The base of a wheeled machine stand has a plastic floor panel that carries the controller. Two of these rails support the panel and are needed at a rate of 400 a year.

- Datum: middle of the rail's length, on its top face.
- It spans between two side rails of 304 tube, 30 x 25 x 2 mm, standing 25 mm high. Their inner faces lie 160 mm to either side, and all tops are level.
- The panel is 10 mm thick and 319 mm wide, and lies flat on the rail. M5 x 25 countersunk screws hold it from above, 149 mm to either side of the datum.
- The panel must come off again, and nobody can reach inside or under the rail to hold a nut.
- Panel, controller and cradle weigh 6.5 kg together. Assume that one rail takes all of it at mid-span.
- Water may drip on it; it must not rust.

Strength hardly matters here: 64 N in the middle of 320 mm gives 64 × 320 / 4 = 5,100 N mm, or about 4 MPa in a 30 x 25 x 2 mm tube. I take that tube because the side rails are made of it. The tops then come level by themselves, and 304 welds to 304.

The rail is sawn square to 320 mm, the distance between the side rails. Its top wall has two 7 mm holes, 11 mm from the ends, for M5 blind rivet nuts, which are set from outside. A small countersink, 8 mm across, takes each nut's head. The panel ends only 0.5 mm short of the side rails, so the welds across the rail's top are ground flush; then the panel lies flat. The screws reach 15 mm below the panel, and the tube has 23 mm down to its lower wall.

These two holes also let the air out while the ends are welded shut, so there is no separate vent. Passivating follows on the complete frame.

The part in build123d (millimetres):

```python
"""Floor rail. It lies along z, with its origin in the middle of one end and its top toward +y; the brief's datum is at (0, 12.5, 160)."""

from build123d import *

HALF_W = 190
STAND_W, STAND_H = 30, 25  # tube of the stand
TUBE_R = 3
TUBE_WALL = 2
VENT_D = 3  # lets the air out of a tube that is welded shut
NUT_HOLE, NUT_HEAD = {4: 6, 5: 7}, 0.5  # blind rivet nuts M4 and M5 with a small countersunk head
STAND_INSIDE = 2 * (HALF_W - STAND_W)
FLOOR_SCREW_X = 149
UP = (Align.CENTER, Align.CENTER, Align.MIN)
Y = Vector(0, 1, 0)
Z = Vector(0, 0, 1)
SIDES = (-1, 1)


def facing(point, axis, x_dir=None):
    """A place whose z points along axis."""
    return Plane(origin=point, z_dir=axis, x_dir=x_dir).location


def drill(d, depth, along, *mouths):
    with Locations(*[facing(m, along) for m in mouths]):
        Cylinder(d / 2, depth, align=UP, mode=Mode.SUBTRACT)


width = STAND_W
height = STAND_H
length = STAND_INSIDE
along = -Y
holes = ()
nuts = [(5, STAND_INSIDE / 2 + s * FLOOR_SCREW_X) for s in SIDES]
vent = False

face = Vector(-along.X * width / 2, -along.Y * height / 2, 0)
with BuildPart() as tube:
    with BuildSketch():
        RectangleRounded(width, height, TUBE_R)
        RectangleRounded(width - 2 * TUBE_WALL, height - 2 * TUBE_WALL, TUBE_R - TUBE_WALL, mode=Mode.SUBTRACT)
    extrude(amount=length)
    for d, z in holes:
        drill(d, 2 * face.length, along, face + Z * z)
    for thread, z in nuts:
        with Locations(facing(face + Z * z, -along)):
            CounterSinkHole(NUT_HOLE[thread] / 2, NUT_HOLE[thread] / 2 + NUT_HEAD, TUBE_WALL, 90)
    if vent:
        drill(VENT_D, TUBE_WALL, along, face + Z * length / 2)

result = tube.part
```
